A small door closes the service opening in the rear cover of a hand-guided router. The opening starts at the base plate's top face and is 104.5 mm wide and 31.25 high, with upper corners of R10.25. A ledge lies 2.5 mm behind the cover's outer face and leaves 100 x 29 free. M3 screws come up through the base at 37 mm each side of the middle and 9 mm in from the outer face, and stand 8 mm above the base. Inside, a moving plate passes within about 6 mm of each screw's axis. The door should lie flush, keep out dust and come off without touching the cover; nothing loads it beyond a hand. We make 20 machines a year, with one each.

The door is a 2.5 mm plate, so it lies flush when it rests on the ledge. At 103.5 x 30.75 mm it has 0.5 mm clearance at the sides and top, enough for printed and painted edges, and a 0.3 chamfer along those edges evens the gap.

Both screws come from below, so the outside stays plain. Each enters a boss 8 mm across and 10.5 high, with a 4 mm hole 9 deep for a threaded insert. The boss leaves about 2 mm to the moving plate, and 2 mm of wall round the insert. A web 6 wide ties it to the door, since its centre stands 6.5 behind the door's inner face.

With bosses and webs on its back, the part is printed in PA12 powder in one piece, standing on its lower edge.

CAD program (build123d, mm):

```python
"""Hatch. x runs from the middle, y inward from the outer face, z upward; the base plate's top face is at z = 12."""

from build123d import *

WALL = 2.5
BASE_TOP = 12
HATCH_W, HATCH_H, HATCH_ROUND, HATCH_GAP = 104, 31, 10, 0.5
HATCH_SCREW = (37, 9)
UP, DOWN = (Align.CENTER, Align.CENTER, Align.MIN), (Align.CENTER, Align.CENTER, Align.MAX)


def pairs(*points):
    """Each point and its mirror image in the centre plane."""
    return [(side * x, *rest) for x, *rest in points for side in (-1, 1)]


def block(x0, x1, y0, y1, z0, z1, mode=Mode.ADD):
    with Locations(((x0 + x1) / 2, (y0 + y1) / 2, (z0 + z1) / 2)):
        Box(abs(x1 - x0), abs(y1 - y0), abs(z1 - z0), mode=mode)


def layer(sketch, z0, z1, mode=Mode.ADD, plane=Plane.XY):
    extrude(plane.offset(z0) * sketch, amount=z1 - z0, dir=plane.z_dir, mode=mode)


FACES = {"+z": lambda p, z: Pos(p[0], p[1], z), "-z": lambda p, z: Pos(p[0], p[1], z) * Rot(180, 0, 0),
         "+y": lambda p, y: Pos(p[0], y, p[1]) * Rot(-90, 0, 0), "-y": lambda p, y: Pos(p[0], y, p[1]) * Rot(90, 0, 0),
         "+x": lambda p, x: Pos(x, p[0], p[1]) * Rot(0, 90, 0), "-x": lambda p, x: Pos(x, p[0], p[1]) * Rot(0, -90, 0)}


def on(face, level, points, frame=Location()):
    """Places on a face that looks the given way, each with its z pointing out of the face."""
    return [frame * FACES[face](p, level) for p in points]


def boss(places, d, height, mode=Mode.ADD):
    with Locations(*places):
        Cylinder(d / 2, height, align=UP, mode=mode)


def hole(places, d, depth, mouth=0.0):
    """Holes from a face inward; mouth is the width of a 45 degree lead-in."""
    with Locations(*places):
        Cylinder(d / 2, depth, align=DOWN, mode=Mode.SUBTRACT)
        if mouth:
            Cone(d / 2, d / 2 + mouth, mouth, align=DOWN, mode=Mode.SUBTRACT)


def rounded(width, depth, radius, x=0, y=0):
    with BuildSketch(mode=Mode.PRIVATE) as s:
        with Locations((x, y)):
            RectangleRounded(width, depth, radius)
    return s.sketch


def hatch_outline(grow):
    return rounded(HATCH_W + 2 * grow, 2 * (HATCH_H + grow), HATCH_ROUND + grow, 0, BASE_TOP)


with BuildPart() as p:
    layer(hatch_outline(-HATCH_GAP / 2), -WALL, 0, plane=Plane.XZ)
    chamfer(p.faces().sort_by(Axis.Y)[0].edges(), 0.3)
    split(bisect_by=Plane.XY.offset(BASE_TOP))
    boss(on("+z", BASE_TOP, pairs(HATCH_SCREW)), 8, 10.5)
    for x, y in pairs(HATCH_SCREW):
        block(x - 3, x + 3, WALL, y, BASE_TOP, BASE_TOP + 10.5)
    hole(on("-z", BASE_TOP, pairs(HATCH_SCREW)), 4, 9)

result = p.part
```
